We need an upright that holds a lidar and a camera, 0.5 kg together, where they can see down an orchard row. It is welded to a foot plate whose top is our datum, and ends 544 mm above it. The plate's four M6 screws lie at x = ±55, y = ±20, with 10 mm heads.

A cap slips over the top 36 mm and is held by two M4 screws from the far side (+y), at x = ±22 and 18 mm below the top. Two cables, 5.5 and 3 mm thick, climb inside. They enter from the near side at x = 10, 44 mm up, through a grommet made for a 24 mm hole. People will grab the post, so allow 200 N at the top. It stands in rain and dust; two a year.

Cables inside and a firm hold for the cap both point to a closed tube. I saw it from 80 x 60 x 4 mm aluminium tube, drill it, and powder coat it once it is welded to its plate.

At 80 mm wide it leaves 10 mm to the foot screws' heads, enough for the weld and a key. The 4 mm wall takes nearly six turns of an M4 thread, so the cap's screws need no nuts inside a tube that nobody can reach into.

A 200 N pull at the top gives 109 N·m at the foot. In the weaker direction that is about 7 N/mm² at the cable hole, the weakest section, and the top moves by about 0.3 mm, so the sensors keep their aim. The 24 mm cable hole sits in the 80 mm face, 44 mm up and clear of the weld.

The part in CadQuery (millimetres):

```python
"""Sensor post. z is measured from the ground; the foot plate's top, the datum, is at z = 486."""

import cadquery as cq

TUB_TOP = 474
DECK_THICK = 6
DECK_Z = TUB_TOP + DECK_THICK
POST = (80, 60)
POST_WALL = 4
POST_TOP = 1030
POST_PLATE = 6
POST_CABLE_X = 10
HEAD_SKIRT = 36


def rounded_bar(wide, deep, radius, z0, z1):
    return (
        cq.Workplane("XY", origin=(0, 0, z0))
        .rect(wide, deep)
        .extrude(z1 - z0)
        .edges("|Z")
        .fillet(radius)
    )


def box_tube(wide, deep, wall, z0, z1):
    outside = rounded_bar(wide, deep, 2 * wall, z0, z1)
    inside = rounded_bar(wide - 2 * wall, deep - 2 * wall, wall, z0, z1)
    return outside.cut(inside)


HEAD_SCREWS = [(x, -HEAD_SKIRT / 2) for x in (-22, 22)]

# for the cables
cable_hole = (
    cq.Workplane("XZ", origin=(POST_CABLE_X, -POST[1] / 2, DECK_Z + 50))
    .circle(24 / 2)
    .extrude(-POST_WALL)
)

# M4, through the wall
screw_holes = (
    cq.Workplane("XZ", origin=(0, POST[1] / 2, POST_TOP))
    .pushPoints(HEAD_SCREWS)
    .circle(4 / 2)
    .extrude(POST_WALL)
)

result = (
    box_tube(*POST, POST_WALL, DECK_Z + POST_PLATE, POST_TOP)
    .cut(cable_hole)
    .cut(screw_holes)
)
```
